- Four of these hold an air manifold behind the mounting plate of a tool head.
- Datum: the plate's rear face.
- Plate: steel, 12 mm thick, with 6.6 mm through holes on a square of 28 mm; screws can be put in from its front.
- Manifold: an aluminium block whose front face stands 36 mm behind the plate. It has M6 holes, 12 mm deep, on the same square, and nothing can be screwed in from its rear.
- Spindles round about leave 20 mm free from each centre line.
- Load: a pull of 100 N across the air hose, 290 mm behind the plate.
- Spanner access is from the side. Oil mist, vibration.
- 100 a year.

The manifold is reached only from its front and the plate only from its own, so each end needs a different thread. A 10 mm M6 stud goes into the manifold first; the other end has M6 tapped 12 mm deep for a screw through the plate.

The body is 10 mm hexagon bar, 36 mm long. The hexagon gives a spanner its grip anywhere along the side and leaves 2 mm of wall round the thread.

A hose pull of 100 N makes 100 × 0.29 = 29 N m. Square to a side, two pairs 28 mm apart take it as 520 N each; along a diagonal, which is worse, two standoffs 39.6 mm apart take it alone, as 730 N each. At the stud's 4.4 mm relief that is 48 MPa, and the sideways pull adds at most 25 N × 18 mm / 8.4 mm³ = 54 MPa in bending. The relief also lets the shoulder seat flat on the manifold.

Stainless 303 turns easily and needs no plating on the threads.

CAD program (OpenSCAD, mm):

```openscad
// Standoff.

$fn = 96;
eps = 0.01;

PITCH = 1;  // M6
RELIEF = 2;

PLATE_AT = 167;
PLATE_T = 12;
PLATE_REAR = PLATE_AT + PLATE_T;
MANIFOLD_AT = 215;
STANDOFF_L = MANIFOLD_AT - PLATE_REAR;
STANDOFF_STUD = 10;
STANDOFF_THREAD = 12;
STANDOFF_HEX = 10;
STANDOFF_D = 11.4;  // turned over the corners of the hexagon
CHAMFER = 0.7;

// The tap drill of a thread.
function core(d) = d - PITCH;

// The relief at the end of an outside thread.
function under(d) = d - 1.6 * PITCH;

// A stepped outside as [diameter, z] points.
STANDOFF_OUT = [
    [STANDOFF_D - 2 * CHAMFER, 0],
    [STANDOFF_D, CHAMFER],
    [STANDOFF_D, STANDOFF_L - CHAMFER],
    [STANDOFF_D - 2 * CHAMFER, STANDOFF_L],
    [under(6), STANDOFF_L],
    [under(6), STANDOFF_L + RELIEF],
    [6, STANDOFF_L + RELIEF],
    [6, STANDOFF_L + STANDOFF_STUD - CHAMFER],
    [6 - 2 * CHAMFER, STANDOFF_L + STANDOFF_STUD]
];

// The sketch that a turned piece is revolved from.
module half_section(outside) {
    polygon(concat(
        [[0, outside[0][1]]],
        [for (p = outside) [p[0] / 2, p[1]]],
        [[0, outside[len(outside) - 1][1]]]
    ));
}

// A blind tapped hole, drilled three pitches deeper.
module tapped(d, depth) {
    translate([0, 0, -eps]) {
        cylinder(d = d, h = depth + eps);
        cylinder(d = core(d), h = depth + 3 * PITCH + eps);
    }
}

module hexagon(across) {
    circle(d = across / cos(30), $fn = 6);
}

module standoff() {
    difference() {
        intersection() {
            rotate_extrude() half_section(STANDOFF_OUT);
            translate([0, 0, -1])
                linear_extrude(STANDOFF_L + STANDOFF_STUD + 2)
                    hexagon(STANDOFF_HEX);
        }
        tapped(6, STANDOFF_THREAD);
    }
}

standoff();
```
